A thermal printer's platen is turned by a stepper motor through spur gears, and must turn at one third of the motor's speed. Design the gear on the platen's shaft.

The motor has an 18-tooth pinion and gives at most 0.18 N·m. Between it and your gear runs an acetal idler of 63 teeth, module 0.8, 20°, with its axis 46.8 mm from the platen's.

Datum: the platen's axis at the outer face of the side plate. The idler's teeth lie 4 to 9 mm out from there. The shaft measures 5.96 mm and ends 15 mm out; along its last 6 mm it has a flat, 2.5 mm from the axis. Screw heads stand 2.4 mm out of the side plate, and the printer's front wall is 26.5 mm from the axis.

The platen turns at 30 rpm, in steps, in dry indoor air. Slip on the shaft would spoil the print. 60 a year.

An idler does not change the ratio, so a third of the motor's speed takes 3 × 18 = 54 teeth. At module 0.8 they also fit the given distance: 0.8 × (54 + 63) / 2 = 46.8 mm. The tips reach 22.4 mm, which leaves 4 mm to the front wall.

I turn the blank from free-cutting brass, with bore and hub in one chucking, and hob it on that bore so that the teeth run true.

- The teeth are 5 mm wide, like the idler's, and 0.08 mm thinner than nominal for backlash.
- At most 0.18 × 3 = 0.54 N·m acts, or 0.54 / 0.0216 = 25 N at a tooth: little for brass.
- The hub is 6 mm long and lies on the outside, over the shaft's flat. An M3 set screw in it presses on the flat, and thread locker keeps the steps from shaking it loose, so the gear cannot slip.
- At 14 mm across, the hub takes in the whole 4 mm screw and stays below the teeth's roots, so the hob runs out freely.

The part in CadQuery (millimetres):

```python
"""Platen gear. z = 0 is the teeth's inner face, 4 mm out from the side plate; z runs outward."""

import math
import cadquery as cq

PLATEN_SHAFT = 6
LEAD_IN = 0.4
MODULE = 0.8
WHEEL = 54
GEAR_W = 5
BACKLASH = 0.08
WHEEL_HUB = 14
HUB_LONG = 6
GRUB_D = 3


def teeth(count):
    """Involute outline, 20 degrees; a tooth stands on +x."""
    pitch = MODULE * count / 2
    base, root, tip = pitch * math.cos(math.radians(20)), pitch - 1.25 * MODULE, pitch + MODULE
    middle = (root + tip) / 2

    def spot(k, side, radius):
        unrolled = [math.tan(a) - a for a in (math.radians(20), math.acos(base / radius))]
        angle = 2 * math.pi * k / count + side * ((math.pi * MODULE / 2 - BACKLASH) / (2 * pitch) + unrolled[0] - unrolled[1])
        return radius * math.cos(angle), radius * math.sin(angle)

    outline = cq.Workplane("XY").moveTo(*spot(0, -1, root))
    for k in range(count):
        if k > 0:
            outline = outline.lineTo(*spot(k, -1, root))
        outline = (
            outline
            .threePointArc(spot(k, -1, middle), spot(k, -1, tip))
            .lineTo(*spot(k, 1, tip))
            .threePointArc(spot(k, 1, middle), spot(k, 1, root))
        )
    return outline.close()


hub = (
    cq.Workplane("XY", origin=(0, 0, GEAR_W))
    .circle(WHEEL_HUB / 2)
    .extrude(HUB_LONG)
    .faces(">Z")
    .edges()
    .chamfer(LEAD_IN)
)

grub = (
    cq.Workplane("YZ", origin=(0, 0, GEAR_W + HUB_LONG / 2))
    .circle(GRUB_D / 2)
    .extrude(WHEEL_HUB)
)

gear = (
    teeth(WHEEL)
    .extrude(GEAR_W)
    .union(hub)
    .faces(">Z")
    .workplane(origin=(0, 0, 0))
    .hole(PLATEN_SHAFT)
    .cut(grub)
)

result = gear
```
